The rail is the left side member of a leaning display upright on an airport cart, and its visible edge. Datum: x from the upright's middle, d rearward from the glass, s upward from the picture's lower edge; mm.
- Foot: a 6 mm steel gusset's outer face at x 171, with two M8 x 20 bolts at (d 49, s -12) and (41.5, 88).
- Display: bezel face at x 183, with four M5 screws at d 40, s 125, 240, 355 and 470.
- Handle: seats at x 183, with two M6 screws at (32, 620) and (28, 636), and two 5 mm pins at (32, 594) and (34, 651). Its neck passes the rail's rear edge, d 53, at s 629 to 668, with a 4 mm fillet on its outer face.
- Back panel: its edge lies at x 184, beside the rail's open edge.
- All screws come from inside. The outside stays unbroken.
- Load: 300 N down on the handle's tip, 474 behind the middle of the gusset bolts.
- Indoors, knocked by bags.
- Our dies open straight. 2,000 a year.

300 N x 474 mm makes 142 N m at the foot, or 1.4 kN on each of two bolts 100 mm apart. The rail also needs ten holes, in faces at two depths, behind one clean outside, which favours a casting over bent sheet.

It is die-cast in A380 as a channel, about 740 mm long, open toward the display. Walls are 3 mm with 3 degrees of draft, and every boss and rib draws the same way. Cross ribs tie the bosses to the walls. Their draft thins them from 4.6 to 3.9 mm at the gusset bolts, where the moment enters, and from 2.6 to 1.9 mm higher up.

All holes are blind and drilled from inside. The M8 threads are 17 mm long, because aluminium threads are weak. A 20 mm bolt through the 6 mm gusset fills just under 14 mm of them, 1.7 times its diameter, which is within the usual 1.5 to 2 for aluminium. The pin holes are drilled too, since they carry the handle's moment and must fit. Powder coat finishes the outside.

The part in CadQuery (millimetres):

```python
"""Left rail. X is d, Y is s and Z is x, which is negative on this side."""

import math
import cadquery as cq

SEAM = 0.3  # between covers
PLAY = 0.3  # between the gusset and its bosses; the bolts draw it up
PITCH = {3: 0.5, 4: 0.7, 5: 0.8, 6: 1, 8: 1.25, 12: 1.75}
CAST_DRAFT = 2
RIB = 3
LEAN = 15
GLASS_W = 368
BEZEL_X = 183
CHASSIS_SCREW_D, CHASSIS_SCREW_S = 40, (125, 240, 355, 470)  # the display's screws, driven from inside
RAIL_X, RAIL_OUT, RAIL_WALL = GLASS_W / 2 + SEAM, 198, 3
RAIL_TOP_LINE, HANDLE_SEAT = ((-1, 650.5), (53, 673)), 53
RAIL_PLAN = [(-1, -67, 6), (74.5, -46.5, 7), (46, 611, 6), (HANDLE_SEAT, 620, 7), (*RAIL_TOP_LINE[1], 6), (*RAIL_TOP_LINE[0], 6)]
RAIL_PAD = [(6, -24, 8), (70, -18, 8), (69, 26, 8), (6, 15, 8)]
GUSSET_X = 171
GUSSET_BOLTS = [(49, -12), (41.5, 88)]
FOOT_RIB = 5  # the ribs across each rail at its gusset's bolts
NECK_S = (629, 668)
ROOT_R = 4
HANDLE_BOLTS = [(32, 620), (28, 636)]
HANDLE_PINS = [(32, 594), (34, 651)]
PIN_D = 5


def tan(degrees):
    return math.tan(math.radians(degrees))


def oblong(x0, x1, y0, y1, r=0):
    return [(x0, y0, r), (x1, y0, r), (x1, y1, r), (x0, y1, r)]


def sides_at(corners, k):
    """The directions of the two sides that meet at corner k, and the angle between them."""
    before, here, after = [cq.Vector(*corners[i % len(corners)][:2]) for i in (k - 1, k, k + 1)]
    a, b = (here - before).normalized(), (after - here).normalized()
    return a, b, math.atan2(a.cross(b).z, a.dot(b))


def grown(corners, grow, least=0.3):
    """Corners (x, y) or (x, y, radius), anticlockwise and moved outward by grow."""
    if sum(a[0] * b[1] - b[0] * a[1] for a, b in zip(corners, corners[1:] + corners[:1])) < 0:
        corners = corners[::-1]
    moved = []
    for k, (x, y, *radius) in enumerate(corners):
        a, b, turn = sides_at(corners, k)
        step = grow / (1 + a.dot(b))
        moved.append((x + (a.y + b.y) * step, y - (a.x + b.x) * step, max(radius[0] + grow * math.copysign(1, turn), least) if any(radius) else 0))
    return moved


def contour(corners, z=0.0, grow=0.0):
    """The start, middle, end, centre, radius and angle of the arc at each corner, in order."""
    corners, spans = grown(corners, grow, 0.01), []
    for k, (x, y, r) in enumerate(corners):
        a, b, turn = sides_at(corners, k)
        tip, reach = cq.Vector(x, y, z), r * math.tan(abs(turn) / 2)
        inward, far = (b - a).normalized(), r / math.cos(turn / 2)
        spans.append((tip - a * reach, tip + inward * (far - r), tip + b * reach, tip + inward * far, r, turn))
    return spans


def outline(spans):
    """The wire of a contour's arcs and the lines between them."""
    edges = []
    for (start, middle, end, _, r, _), following in zip(spans, spans[1:] + spans[:1]):
        if r:
            edges.append(cq.Edge.makeThreePointArc(start, middle, end))
        edges.append(cq.Edge.makeLine(end, following[0]))
    return cq.Wire.assembleEdges(edges)


def ruled(lower, upper):
    """A solid between like contours, with flat and conical sides."""
    faces = [cq.Face.makeFromWires(outline(lower)), cq.Face.makeFromWires(outline(upper))]
    for k, (a, b) in enumerate(zip(lower, upper)):
        start, _, end, centre, r, turn = a
        if r:
            section = cq.Wire.makePolygon([centre, start, b[0], b[3]], close=True)
            axis_end = centre + cq.Vector(0, 0, math.copysign(1, turn))
            wedge = cq.Solid.revolve(section, [], math.degrees(abs(turn)), centre, axis_end)
            faces.append(cq.Workplane(obj=wedge).faces("%CONE").val())
        following = (k + 1) % len(lower)
        faces.append(cq.Face.makeFromWires(cq.Wire.makePolygon([end, lower[following][0], upper[following][0], b[2]], close=True)))
    return cq.Solid.makeSolid(cq.Shell.makeShell(faces))


def drafted(corners, z0, z1, draft, grow=0.0, true_at=None):
    """A prism that narrows from z0 toward z1, and has the outline's size at true_at (z0 if left out)."""
    step = abs(z1 - z0) * tan(draft) / 2
    middle = grown(corners, grow + step * (2 * ((z0 if true_at is None else true_at) - z0) / (z1 - z0) - 1), 0.3 + step)
    return ruled(contour(middle, z0, step), contour(middle, z1, -step))


def post(at, d, root, tip, draft):
    """A round boss or core pin along z, d across at its tip."""
    height = abs(tip - root)
    return cq.Solid.makeCone(d / 2 + height * tan(draft), d / 2, height, cq.Vector(at[0], at[1], root), cq.Vector(0, 0, tip - root))


def cored(at, size, mouth, floor):
    """The tapered lead that a die leaves for a tapped hole."""
    return post(at, size - PITCH[size] - 0.4 - 2 * abs(floor - mouth) * tan(1.2), mouth, floor, 1.2)


def rib(a, b, thick, root, tip, draft):
    """A rib from a to b, thick at its root."""
    side = cq.Vector(a[1] - b[1], b[0] - a[0]).normalized() * (thick / 2)
    return drafted([(p[0] + s * side.x, p[1] + s * side.y) for p, s in ((a, -1), (b, -1), (b, 1), (a, 1))], root, tip, draft)


def drilled(at, d, depth, tap=0, tap_depth=0, angle=118):
    """The room that a drill leaves, d across and depth deep before its point; a thread is drawn at its major diameter."""
    mouth = [(tap / 2, 0), (tap / 2, tap_depth), (d / 2, tap_depth)] if tap else [(d / 2, 0)]
    profile = [(0, 0), *mouth, (d / 2, depth), (0, depth + d / 2 * tan(90 - angle / 2))]
    return cq.Workplane("XZ").polyline(profile).close().revolve(360, (0, 0, 0), (0, 1, 0)).translate(at).val()


def tapped(at, size, length):
    """The sizes of a tapped hole, for drilled()."""
    return dict(at=at, d=round(size - PITCH[size] + 0.01, 1), depth=length + 1.6 * PITCH[size], tap=size, tap_depth=length)


def plain(at, d, depth):
    return dict(at=at, d=d, depth=depth)


def group(solids):
    return cq.Workplane("XY").newObject(solids)


def rail_body(wall=0.0):
    """The right rail in d, s, x."""
    front_slope = cq.Plane((-1, 0, 191), normal=(-7, 0, 11))
    foot_slope = cq.Plane((0, -38, RAIL_OUT), normal=(0.3 * tan(LEAN), -0.3, 1))
    body = cq.Workplane(obj=drafted(RAIL_PLAN, RAIL_X - bool(wall), RAIL_OUT - wall, CAST_DRAFT + 1, -wall, RAIL_X))
    body = body.faces(">Z").edges().fillet(4.5 - wall)
    for slope in (front_slope, foot_slope):
        body = body.cut(cq.Workplane(slope).workplane(offset=-wall).rect(2000, 2000).extrude(100))
    return body.union(cq.Workplane(obj=drafted(RAIL_PAD, RAIL_OUT - 3.5 - wall, RAIL_OUT + 3.5 - wall, 35, -0.8 * wall)))


RAIL_THREADS = [*[(at, 8, GUSSET_X + PLAY, 17) for at in GUSSET_BOLTS], *[((CHASSIS_SCREW_D, s), 5, BEZEL_X, 10.3) for s in CHASSIS_SCREW_S], *[(at, 6, BEZEL_X, 10.5) for at in HANDLE_BOLTS]]  # place, thread, face, length
RAIL_BOSSES = [*[(at, 2 * size, size, x) for at, size, x, _ in RAIL_THREADS], *[(at, 11, PIN_D, BEZEL_X) for at in HANDLE_PINS]]  # place, diameter, hole, face
RAIL_HOLES = [*[tapped((*at, x), size, length) for at, size, x, length in RAIL_THREADS], *[plain((*at, BEZEL_X), PIN_D, 11.8) for at in HANDLE_PINS]]


def rail_casting():
    # ribs and bosses
    stations = sorted(at[1] for at, *_ in RAIL_BOSSES)
    rib_stations = stations[:-1] + [(a + b) / 2 for a, b in zip(stations, stations[1:]) if b - a > 90]
    room = (
        rail_body(RAIL_WALL)
        .cut(group([rib((-5, s), (80, s), FOOT_RIB if s <= GUSSET_BOLTS[1][1] else RIB, RAIL_OUT + 3, RAIL_X + 1, CAST_DRAFT) for s in rib_stations]))
        .cut(group([rib(a, b, 3.2, RAIL_OUT + 3, RAIL_X + 1.5, CAST_DRAFT) for a, b in (GUSSET_BOLTS, (HANDLE_PINS[1], (80, stations[-1])))]))
        .cut(group([post(at, d, RAIL_OUT + 3, x, CAST_DRAFT) for at, d, _, x in RAIL_BOSSES]))
    )
    rail = rail_body().cut(room)
    rail = rail.union(group([post(at, d, RAIL_X + 1, x, CAST_DRAFT) for at, d, _, x in RAIL_BOSSES]))
    rail = rail.edges("<Z").chamfer(1)  # leads the gusset in
    seat = drafted(oblong(HANDLE_SEAT - ROOT_R - 1.5, HANDLE_SEAT + 3, NECK_S[0] - 1, NECK_S[1] + 8), RAIL_X - 0.5, BEZEL_X + ROOT_R, 5, true_at=BEZEL_X + ROOT_R)
    rail = rail.cut(cq.Workplane(obj=seat))  # clears the handle's fillet
    return rail.cut(group([cored(at, size, x - 0.1, RAIL_OUT + 0.3 if at[1] < 0 else RAIL_OUT - RAIL_WALL - 0.2) for at, _, size, x in RAIL_BOSSES]))


def make_right_rail():
    return rail_casting().cut(group([drilled(**hole) for hole in RAIL_HOLES]))


result = make_right_rail().mirror("XY")
```
